In a wheel motor the wound steel core stands still on a hollow shaft while the housing turns round it. This part joins core to shaft. Heights are from the core's lower end face.

- Core: 33 high, bore 64, with one inward key 3.9 wide and 1 high at angle 0. Coil insulation starts at radius 33.3.
- Shaft: seat 17.02 across from 12.2 to 22, straight-knurled above 14, where the knurl bites 0.15 into this part; a 21.6 collar starts at 22.
- Below the hub, a wave washer 22 across needs a flat face at 11.9. Turning parts lie at 11 and below, out to radius 21.7, with screw bosses to radius 26 below -1.8.
- Five leads leave the shaft at 26.7 toward angle 0. They must be tied down below 28, then climb to the coils.
- Torque 15 N m; air gap outside the core only 0.5; winding at 121 C.
- 6,000 a year.

The core must run true to the shaft within a 0.5 gap, so shaft bore and core seat are turned in one chucking. The rest is die-cast in A380, which pays at 6,000 a year.

The seat is 64.06 across, a press of 0.06. Aluminium inside steel grips harder as it warms. A shoulder of radius 33 stops the core and stays 0.3 inside the insulation. A milled groove, 4 wide, takes the key. At peak torque the key carries 15 N m / 31.5 mm = 476 N.

The wall under the core is 2.8 thick at the core's ends and 3.3 at the web; the groove leaves at least 1.6. A 4 mm web joins the wall to a hub 25.6 across. The hub ends in a narrower nose, which meets the washer and stays away from the turning ring. Six windows pierce the web. They leave a spoke about 12 wide at angle 0, where the leads lie and a tie can pass round them.

CAD program (CadQuery, mm):

```python
"""Stator carrier. z = 0 lies 15 below the core's lower end face."""

import cadquery as cq

STOCK = 0.5  # on the machined faces of die castings
LEAD_IN = 0.5
NOSE = 0.2  # in the corner between core seat and shoulder
BLIND_BEARING, BLIND_BEARING_Z = (15, 35, 11, 21.7), 15  # 6202
BLIND_BEARING_TOP = BLIND_BEARING_Z + BLIND_BEARING[2]
WAVE_HIGH = 0.9
STATOR_BORE = 64
STACK_Z, LAMINATIONS, LAMINATION_T = 15, 66, 0.5
STACK = LAMINATIONS * LAMINATION_T
STACK_TOP = STACK_Z + STACK
TAB_W, TAB_H, TAB_PLAY = 4, 1, 0.1
CARRIER_Z, CARRIER_TOP, CARRIER_FLANGE_R, CARRIER_IN_R = STACK_Z - 4, STACK_TOP + 1.5, 33, 29.3
CORE_PRESS = 0.06  # the aluminium inside the core grips harder as it warms
WEB_Z0, WEB_Z1, WINDOW_R, WINDOW_D, WINDOWS = 30, 34, 21.3, 9, 6
HUB_R, HUB_Z0, HUB_Z1, HUB_NOSE_R, HUB_NOSE, HUB_BORE = 12.8, BLIND_BEARING_TOP + WAVE_HIGH, 37, 11.2, 0.7, 17


def outline(corners, plane="XZ"):
    """A closed sketch through (u, v) corners; a third number rounds that corner."""
    points = [c[:2] for c in corners]
    sketch = cq.Sketch().polygon(points + points[:1])
    for u, v, radius in (c for c in corners if len(c) == 3):
        sketch = sketch.reset().vertices(cq.selectors.NearestToPointSelector((u, v, 0))).fillet(radius)
    return cq.Workplane(plane).placeSketch(sketch.reset())


def carrier_casting():
    rim, bore, web = STATOR_BORE / 2, HUB_BORE / 2, CARRIER_IN_R - 0.6
    casting = outline([
        (CARRIER_FLANGE_R + 0.6, CARRIER_Z), (CARRIER_FLANGE_R + 0.4, STACK_Z + STOCK), (rim + 0.9, STACK_Z + STOCK), (rim + 0.3, CARRIER_TOP), (CARRIER_IN_R, CARRIER_TOP),
        (web, WEB_Z1, 1.5), (HUB_R + 0.3, WEB_Z1, 1.5), (HUB_R, HUB_Z1 + STOCK), (bore - 0.3, HUB_Z1 + STOCK), (bore - 0.8, WEB_Z0), (bore - 0.4, HUB_Z0 - STOCK),
        (HUB_NOSE_R - 0.2, HUB_Z0 - STOCK), (HUB_NOSE_R, HUB_Z0 + HUB_NOSE), (HUB_R, HUB_Z0 + HUB_NOSE), (HUB_R + 0.3, WEB_Z0, 1.5), (web, WEB_Z0, 1.5),
        (CARRIER_IN_R + 0.1, CARRIER_Z)]).revolve(360, (0, 0, 0), (0, 1, 0))
    window = cq.Solid.makeCone(WINDOW_D / 2, WINDOW_D / 2 + 0.4, WEB_Z1 - WEB_Z0)
    windows = (
        cq.Workplane("XY", origin=(0, 0, WEB_Z0))
        .polarArray(WINDOW_R, 180 / WINDOWS, 360, WINDOWS)
        .eachpoint(lambda loc: window.moved(loc), True)
    )
    return casting.cut(windows)


rim, bore, out = (STATOR_BORE + CORE_PRESS) / 2, HUB_BORE / 2, CARRIER_FLANGE_R + 2

# seat and shoulder of the stack
seat = outline([(CARRIER_FLANGE_R, CARRIER_Z - 1), (CARRIER_FLANGE_R, STACK_Z), (rim, STACK_Z, NOSE), (rim, CARRIER_TOP - LEAD_IN), (rim - 2 * LEAD_IN, CARRIER_TOP + LEAD_IN),
                (out, CARRIER_TOP + LEAD_IN), (out, CARRIER_Z - 1)]).revolve(360, (0, 0, 0), (0, 1, 0))
# bore and both ends of the hub
hub = outline([(0, HUB_Z0 - 1), (HUB_R, HUB_Z0 - 1), (HUB_R, HUB_Z0), (bore, HUB_Z0), (bore, HUB_Z1 - LEAD_IN), (bore + LEAD_IN, HUB_Z1),
               (HUB_R + 1, HUB_Z1), (HUB_R + 1, HUB_Z1 + 1), (0, HUB_Z1 + 1)]).revolve(360, (0, 0, 0), (0, 1, 0))
# groove for the laminations' tabs
groove = (
    cq.Workplane("XY", origin=(STATOR_BORE / 2 - TAB_H - TAB_PLAY, 0, (CARRIER_Z + CARRIER_TOP) / 2))
    .box(TAB_W, TAB_W, 2 * STACK, centered=(False, True, True))
)

result = carrier_casting().cut(seat).cut(hub).cut(groove)
```
